Design the arm that turns a steering servo's rotation into a push on the steering link of a small robot car.

It mounts on the flat face of a bought disc horn, 20 mm across, with four M3 threads on a 14 mm circle, 45 degrees off the arm's direction. The horn's central screw has a head 5.7 mm across that stands proud of that face and must stay reachable. The link's ball stud has an M3 shank, a 5 mm hexagon collar and a lock nut 5.5 mm across flats behind. It sits 22 mm from the servo's axis, with the ball's centre 6 mm in front of your part.

The base plate passes 12 mm below the servo's axis and the arm swings above it, from 6 degrees left of upright to 68 degrees right.

Worst load: the servo blocked at full right lock, with 120 N at the ball, of which 110 N acts along the arm. 2,000 a year.

All the interfaces lie in one plane, so a flat plate is enough: 2 mm 5052 aluminium, laser-cut and tumbled.

The outline is a 10.5 mm radius round the servo's axis, joined by straight tangents to a 4 mm radius round the ball stud. The large end covers the disc and still clears the base by 1.5 mm. A 6.4 mm hole lets the horn's central screw through. The four fixing holes and the stud's hole are 3.4 mm.

The load that matters is the force along the arm, because the ball stands 7 mm off the plate's mid-plane. It bends the plate with 110 × 7 = 770 N mm. The weakest free section is at the edge of the stud's nut, about 10 mm wide, with a modulus of 6.7 mm³. That gives about 115 MPa, against a yield of about 190, so the taper keeps its width where the bending needs it.

CAD program (build123d, mm):

```python
"""Horn plate."""

import math
from build123d import *

M3_CLEAR = 3.4
PLATE_T = 2
DISC_PCD = 14
DISC_HOLES = [(DISC_PCD / 2 * math.cos(math.radians(a)), DISC_PCD / 2 * math.sin(math.radians(a))) for a in range(45, 360, 90)]
HORN_R = 22
HORN_ROOT_R = 10.5
HORN_TIP_R = 4
HORN_CENTRE_D = 6.4


def horn_plate_outline():
    root, lean = HORN_ROOT_R, math.asin((HORN_ROOT_R - HORN_TIP_R) / HORN_R)
    s, c = math.sin(lean), math.cos(lean)
    with BuildSketch() as outline:
        with BuildLine():
            ThreePointArc((root * s, root * c), (-root, 0), (root * s, -root * c))
            ThreePointArc((HORN_R + HORN_TIP_R * s, -HORN_TIP_R * c), (HORN_R + HORN_TIP_R, 0), (HORN_R + HORN_TIP_R * s, HORN_TIP_R * c))
            for side in (-1, 1):
                Line((root * s, side * root * c), (HORN_R + HORN_TIP_R * s, side * HORN_TIP_R * c))
        make_face()
        Circle(HORN_CENTRE_D / 2, mode=Mode.SUBTRACT)
        with Locations(*DISC_HOLES, (HORN_R, 0)):
            Circle(M3_CLEAR / 2, mode=Mode.SUBTRACT)
    return outline.sketch


with BuildPart() as plate:
    extrude(horn_plate_outline(), amount=PLATE_T, dir=(0, 0, 1))

result = plate.part
```
